A mixer's lid runs up and down two polished stainless posts of 25 mm, 350 mm apart, and this sleeve is the sliding surface at each. It sits in an aluminium collar, bore 29 mm and 13 mm high, with a counterbore of 32.4 × 1.6 mm at the top; above the collar lies the 4 mm lid plate with a 29.8 mm hole, and below it a heel 15 mm long backs the sleeve on the side of the lid's middle. An M8 clamping stud must pass freely to the post from the opposite side, 6.5 mm below the plate. Swung open, the lid hangs on one post with 14 N at 175 mm and must cross a groove 12 mm high. No grease is allowed near samples; 4,000 a year.

Dry sliding on polished steel calls for acetal, turned from bar and then milled. The bore is 25.4 mm, so the lid moves freely, and the wall is 1.85 mm.

Guiding length decides how the open lid hangs. Through collar and plate there are only 17 mm, little more than the groove. I carry half of the sleeve 15 mm further down, along the collar's heel, where the tipping lid presses. Between the chamfers that makes 31 mm. The far end then sags 0.4 / 31 × 350 = 4.5 mm, and the side force is 14 × 175 / 31 = 79 N. The other half is cut away.

The outside is 29.1 mm, a light press in the collar. Friction alone shouldn't hold it, so a ring of 32 × 1.5 mm lies in the counterbore, and the plate closes over it.

A 9 mm cross hole lets the stud through to the post without touching the plastic.

CAD program (FreeCAD, mm):

```python
"""Sleeve."""

import FreeCAD as App
import Part
from FreeCAD import Vector

PLATE_T = 4
COLLAR_D, COLLAR_H = 50, 13
CLAMP_DOWN = COLLAR_H / 2
SLEEVE_D = 29
SLEEVE_BORE = 25.4
SLEEVE_RING = (32, 1.5)
HEEL_L = 15
STAR_THREAD = 8
CLEAR = {3: 3.4, 4: 4.5, 5: 5.5, 8: 9, 12: 13.5}  # clearance holes


def cross_hole(d):
    """The way of the clamp knob's stud through collar and sleeve."""
    return Part.makeCylinder(d / 2, COLLAR_D, Vector(0, 0, COLLAR_H - CLAMP_DOWN), Vector(1, 0, 0))


SLEEVE_L, SLEEVE_PRESS, SLEEVE_EDGE = COLLAR_H + PLATE_T, 0.1, 0.5


def make_ring(bore, outside, high, z):
    base = Vector(0, 0, z)
    return Part.makeCylinder(outside / 2, high, base).cut(Part.makeCylinder(bore / 2, high, base))


sleeve = make_ring(SLEEVE_BORE, SLEEVE_D + SLEEVE_PRESS, SLEEVE_L + HEEL_L, -HEEL_L)
sleeve = sleeve.makeChamfer(SLEEVE_EDGE, [e for e in sleeve.Edges if isinstance(e.Curve, Part.Circle)])
sleeve = sleeve.cut(Part.makeBox(SLEEVE_D, COLLAR_D, HEEL_L, Vector(0, -COLLAR_D / 2, -HEEL_L)))
sleeve = sleeve.fuse(make_ring(SLEEVE_D, *SLEEVE_RING, COLLAR_H - SLEEVE_RING[1])).removeSplitter()
sleeve = sleeve.cut(cross_hole(CLEAR[STAR_THREAD]))

result = sleeve
Part.show(result)
```
